Inside a robot's forearm a greased reducer sits next to a dry toothed belt. A cover must keep them apart while the input shaft passes through. Heights are from the cover's seat, positive toward the belt.

- Forearm: a 140 mm bore with an O-ring of 2 mm cord in a recess at its mouth; a flat seat 168 mm across; eight M4 threads on a 156 mm circle, the first at 22.5°.
- Shaft: 28 mm, up to about 2,300 rpm. A 28 × 42 × 7 mm lip seal is to be used.
- Reducer side: turning parts come up to height 0 within 58 mm of the axis, and turning screw heads up to height -3 within 65.5 mm.
- Belt side: a turning pulley, 97 mm across, begins at height 10.
- The only load is the grease. The cover must come off for service.
- Yearly need: 400.

There are 10 mm between the reducer's turning parts and the pulley, and the seal takes 7 of them. That settles the section: 1 mm of air, the 7 mm seal, a 1 mm lip that stops it, and 1 mm of air to the pulley.

The cover is turned from 6061-T6. The spigot and the seal's seat are cut in one chucking, so the lip runs true to the shaft. The spigot is 4 mm long and 0.04 mm under the bore. The inside is hollowed to 134 mm, up to height 1, to clear the reducer's turning parts. The seal is pressed in from that side against the lip, whose 34 mm hole clears the shaft by 3 mm all round.

The rim is 166 mm across and only 4 mm thick, so the M4 heads end at height 8, below the 144 mm raised middle. Its flat underside squeezes the O-ring into the forearm's recess.

CAD program (build123d, mm):

```python
"""J5 input cover."""

import math
from typing import NamedTuple
from build123d import *

Z = Vector(0, 0, 1)
PITCH = {3: 0.5, 4: 0.7, 5: 0.8, 6: 1, 8: 1.25, 10: 1.5, 12: 1.75, 16: 2}
CLEARANCE = {3: 3.4, 4: 4.5, 5: 5.5, 6: 6.6, 8: 9, 10: 11, 12: 13.5, 16: 17.5}
SPOT_FACE = {3: 8, 4: 8, 5: 10, 6: 12, 8: 15, 10: 18, 12: 20, 16: 28}
PILOT_PLAY = 0.04  # off the spigot's diameter, for play in the forearm's bore
EDGE_BREAK = 0.5


def facing(at, z, x=None):
    return Plane(at, x_dir=x, z_dir=z).location


def point(place, *at):
    return (place * Pos(*at)).position


def heading(place, *way):
    return point(place, *way) - place.position


def polar(radius, angle, z=0):
    return Vector(radius * math.cos(math.radians(angle)), radius * math.sin(math.radians(angle)), z)


def ring(radius, count, z=0, start=0, spread=(0,)):
    """Points on a circle: count groups, each with a point at every angle of spread."""
    return [polar(radius, start + 360 * k / count + a, z) for k in range(count) for a in spread]


def outline(corners):
    """A polygon through (x, y), or (x, y, radius) where the corner is round."""
    with BuildSketch() as sketch:
        Polygon(*(c[:2] for c in corners), align=None)
        for x, y, radius in (c for c in corners if len(c) > 2 and c[2]):
            fillet(sketch.vertices().sort_by_distance((x, y, 0))[0], radius)
    return sketch.sketch


def revolved(profile, place=Location(), arc=360, mode=Mode.ADD):
    """A profile of (radius, z) turned about the z axis of place."""
    return revolve(place * Plane.XZ.location * outline(profile), Axis.Z.located(place), arc, mode=mode)


class Holes(NamedTuple):
    """Drilled holes; axis points out of the metal."""
    points: list
    axis: Vector
    d: float
    depth: float
    tap: int = 0
    tap_depth: float = 0
    reamed: bool = False

    def on(self, place):
        return self._replace(points=[point(place, p) for p in self.points], axis=heading(place, self.axis))

    def tools(self):
        r = self.d / 2
        mouth = [(self.tap / 2, 0), (self.tap / 2, -self.tap_depth), (r, -self.tap_depth)] if self.tap else [(r, 0)]
        tool = revolved([(0, 0), *mouth, (r, -self.depth), (0, -self.depth - 0.3 * self.d)], mode=Mode.PRIVATE)
        return [facing(p, self.axis) * tool for p in self.points]


class Seats(NamedTuple):
    """Round faces, bores and spot faces: all is cut away from the floor at each point up along axis."""
    points: list
    axis: Vector
    d: float
    height: float
    lead_in: float = 0  # a pilot bore's depth; its mouth is chamfered
    rim: float = 0  # a faced boss's radius; its outer edge is chamfered
    on = Holes.on

    def tools(self):
        r, mouth, c = self.d / 2, self.lead_in, EDGE_BREAK
        wall = [(r, mouth - c), (r + c, mouth), (r + c, self.height)] if mouth else [(r, self.height)]
        edge = [(self.rim - c, 0), (self.rim + c, -2 * c), (self.rim + 3 * c, 0)] if self.rim else []
        tool = revolved([(0, 0), *edge, (r, 0), *wall, (0, self.height)], mode=Mode.PRIVATE)
        return [facing(p, self.axis) * tool for p in self.points]


def machine(*cuts):
    add([tool for cut in cuts for tool in cut.tools()], mode=Mode.SUBTRACT)


class Screws(NamedTuple):
    """A set of cap screws: points on the joint face, axis toward the heads, grip the thickness under them."""
    points: list
    axis: Vector
    d: int
    grip: float
    length: int
    on = Holes.on

    def at(self, height):
        return [Vector(p) + self.axis * height for p in self.points]

    def tapped(self, further=0):
        deep = math.ceil(self.length - self.grip + 2 * PITCH[self.d]) + further
        return Holes(self.at(0), self.axis, round(self.d - PITCH[self.d], 1), deep + math.ceil(2 * PITCH[self.d]), self.d, deep)

    def cleared(self, grip=None):
        return Seats(self.at(0), self.axis, CLEARANCE[self.d], grip or self.grip)

    def spot_faced(self, height):
        return Seats(self.at(self.grip), self.axis, SPOT_FACE[self.d], height)

    def threads(self):
        deep = self.tapped().tap_depth
        return [{"male": False, "d": self.d, "pitch": PITCH[self.d], "from": a, "to": b} for a, b in zip(self.at(0), self.at(-deep))]


J5_BORE, J5_COVER_D, J5_SEAL = 140, 166, (28, 42, 7)
J5_COVER_SCREWS = Screws(ring(78, 8, start=22.5), Z, 4, 4, 12)


def steps(outside, inside=(), edge=0.5):
    """The section of a turned piece from its steps (diameter, from, to), with every outer corner chamfered."""
    bore = inside or [(0, outside[0][1], outside[-1][2])]
    corners = [Vector(d / 2, z) for d, *ends in outside for z in ends] + [Vector(d / 2, z) for d, *ends in bore for z in ends][::-1]
    profile = []
    for before, at, after in zip(corners[-1:] + corners, corners, corners[1:] + corners[:1]):
        proud = at.X > 0 and (at - before).cross(after - at).Z > 0 and min((at - before).length, (after - at).length) > 2 * edge
        profile += [at + (p - at).normalized() * edge for p in (before, after)] if proud else [at]
    return [(p.X, p.Y) for p in profile]


def turned(profile, *cuts):
    with BuildPart() as part:
        revolved(profile)
        if cuts:
            machine(*cuts)
    return part.part


INPUT_COVER = steps([(J5_BORE - PILOT_PLAY, -4, 0), (J5_COVER_D, 0, J5_COVER_SCREWS.grip), (144, J5_COVER_SCREWS.grip, 9)],
                    [(134, -4, 1), (J5_SEAL[1], 1, 1 + J5_SEAL[2]), (34, 1 + J5_SEAL[2], 9)], 0.4)

result = turned(INPUT_COVER, J5_COVER_SCREWS.cleared())
```
